Cables pass through the middle of a robot joint, inside a motor shaft that spins at up to 2,400 rpm. This part keeps them off the shaft and turns an encoder ring with the joint's slow output. Lengths run from the stop in the output flange.
- Output flange: bore 22.00 mm from 0 to 12 mm, with a stop at 0.
- Motor shaft: bore 23 mm, from 23 to 132 mm.
- Encoder ring: bore 21.52 mm, from 133.1 to 138.4 mm; it is set to its reading gap by sliding.
- A standing bronze bush, from 133.1 to 135.7 mm, carries the ring's hub and so steadies the tube's far end.
- A standing grommet begins at 139.5 mm.
- A plug of 16 × 8 mm must pass through, and the cables twist by up to 175° each way.
- Load: only the ring's drag. 1,000 a year.

The plug measures √(16² + 8²) = 17.9 mm across its corners, and the shaft leaves 23 mm. Between them I put a tube of 20 mm bore and 21.96 mm outside. That gives the plug 2 mm to spare and keeps 0.52 mm all round to the spinning shaft.

The wall is just under 1 mm, enough because the tube carries only an encoder ring, and the ring's bush steadies its far end. Drawn 6061 tube is close to size already and needs only turning. The front end stands on the flange's stop and is bonded there, with 0.04 mm of play for the adhesive.

At 132.6 mm the outside steps down to 21.5 mm. The encoder ring slides on this seat with 0.02 mm of play until its gap is right, and is then fixed with retaining compound. The tube ends at 138.9 mm, short of the grommet. Its rear mouth is chamfered inside, where the twisting cables leave it.

CAD program (FreeCAD, mm):

```python
"""Shoulder cable tube. Its front end, on the output flange's stop, lies at z = -98."""

import FreeCAD as App
import Part
from FreeCAD import Vector

PLAY = 0.04
WIDE_PLAY = 0.1
SEAM_GAP = 0.5

PILOT_DEPTH = 1.5
BACK_WALL = 9
BOARD = 1.6
LOW_STANDOFF = 13
RING_THICK, RING_HUB, RING_SETTING, SENSOR_HEIGHT, READ_GAP = 2, 3.3, 0.5, 0.9, 0.4


class Module:
    """A joint size. Its z runs from the output to the cap, its x through the side port; they meet at the origin."""

    def __init__(j, front, gear_length, web, plate, tube, stack, end_turn):
        j.front = front
        j.gear_length = gear_length
        j.web = web
        j.plate = plate
        j.tube = tube
        j.stack = stack
        j.end_turn = end_turn

    gear_front = property(lambda j: -j.front - SEAM_GAP - PILOT_DEPTH)
    gear_back = property(lambda j: j.gear_front + j.gear_length)
    gear_seat = property(lambda j: j.gear_back + j.plate)
    core_front = property(lambda j: j.gear_seat + j.end_turn + 2)
    core_back = property(lambda j: j.core_front + j.stack)
    wall_front = property(lambda j: j.core_back + j.end_turn + 1.5)
    deck = property(lambda j: j.wall_front + BACK_WALL)
    encoder_level = property(lambda j: j.deck + LOW_STANDOFF)
    ring_level = property(lambda j: j.encoder_level + BOARD + SENSOR_HEIGHT + READ_GAP)


SHOULDER = Module(front=90, gear_length=54, web=8, plate=5, tube=22, stack=27, end_turn=8)


def spigot_r(bore):
    """The radius of what slides into a bore."""
    return (bore - (WIDE_PLAY if bore > 100 else PLAY)) / 2


def half_section(points):
    outline = [Vector(x, 0, z) for x, z in points]
    return Part.Face(Part.makePolygon(outline + outline[:1]))


def turn(*points):
    """Revolves an outline of (radius, z) about z."""
    return half_section(points).revolve(Vector(0, 0, 0), Vector(0, 0, 1), 360)


def dish_floor(j):
    return j.gear_front - j.web


def ring_seat(j):
    return j.ring_level - RING_HUB - RING_SETTING


j = SHOULDER

r, start, end = j.tube / 2, dish_floor(j) + 2, j.ring_level + RING_THICK + RING_SETTING
result = turn((r - 1, start), (r - 0.3, start), (spigot_r(j.tube), start + 0.8), (spigot_r(j.tube), ring_seat(j)),
              (r - 0.25, ring_seat(j)), (r - 0.25, end - 0.5), (r - 0.45, end), (r - 0.75, end), (r - 1, end - 0.7))
Part.show(result)
```
